This is the insulating body of a 30 A, 500 V fuse link: it keeps two live ends apart, and holds packed sand and the pressure of the arc when the fuse clears a short circuit. A hard copper cup with a 0.4 mm wall and a 12.66 mm bore is pressed over each end and must hold by friction through an 80 K rise; measured from the tube's end face, the cup reaches 5.7 mm along it, is only 12.4 mm across inside at that face, and has its full bore from 0.4 mm on. The cups' floors bear on the end faces inside a diameter of 9.1 mm and must be 48.4 mm apart, while two silver strips run through with their edges 2.44 mm from the axis, at least 1 mm clear of the wall; 200,000 tubes are needed a year.

The body must insulate, take an arc's heat and give two cups a firm seat. Steatite does this without charring, and costs less than alumina.

- **Outside, 12.7 mm:** this stretches the 12.66 mm cup by 0.3%, just past the yield of hard copper, so the grip is as high as the cup can give. Firing varies by about 1%, or 0.13 mm, so the outside is ground afterwards.
- **Bore, 8 mm:** the strips need at least 6.9 mm, and the cup's floor needs an end face that starts well inside 9.1 mm. The wall is 2.35 mm, and each MPa of arc pressure makes 2.3 MPa of hoop stress.
- **Length, 48.4 mm:** both ends are ground, since they set the distance between the floors.
- **Outer chamfers, 0.6 mm:** a square edge would hit the cup's inside corner before the floor seats. They also start the cup, and are cut before firing.

The section is constant, so the tube is extruded.

The part in FreeCAD (millimetres):

```python
"""Body tube. Steatite tube along z, its mid-length on z = 0, ground outside and at the ends."""

import FreeCAD as App
import Part
from FreeCAD import Vector

LENGTH = 50.8
CAP_D = 14.3  # across the outer cap that covers each cup, once it is pressed on
CAP_T = 0.4
INNER_T = 0.4
RECESS_H = 0.4  # each cup's floor is sunk this far into its end
BORE_D = 8
TUBE_CHAMFER = 0.6
TUBE_D = CAP_D - 2 * (CAP_T + INNER_T)
TUBE_L = LENGTH - 2 * (CAP_T + RECESS_H + INNER_T)

tube = Part.makeCylinder(TUBE_D / 2, TUBE_L, Vector(0, 0, -TUBE_L / 2))
rims = [e for e in tube.Edges if isinstance(e.Curve, Part.Circle)]
tube = tube.makeChamfer(TUBE_CHAMFER, rims)
bore = Part.makeCylinder(BORE_D / 2, TUBE_L + 2, Vector(0, 0, -TUBE_L / 2 - 1))
tube = tube.cut(bore)

result = tube
Part.show(result)
```
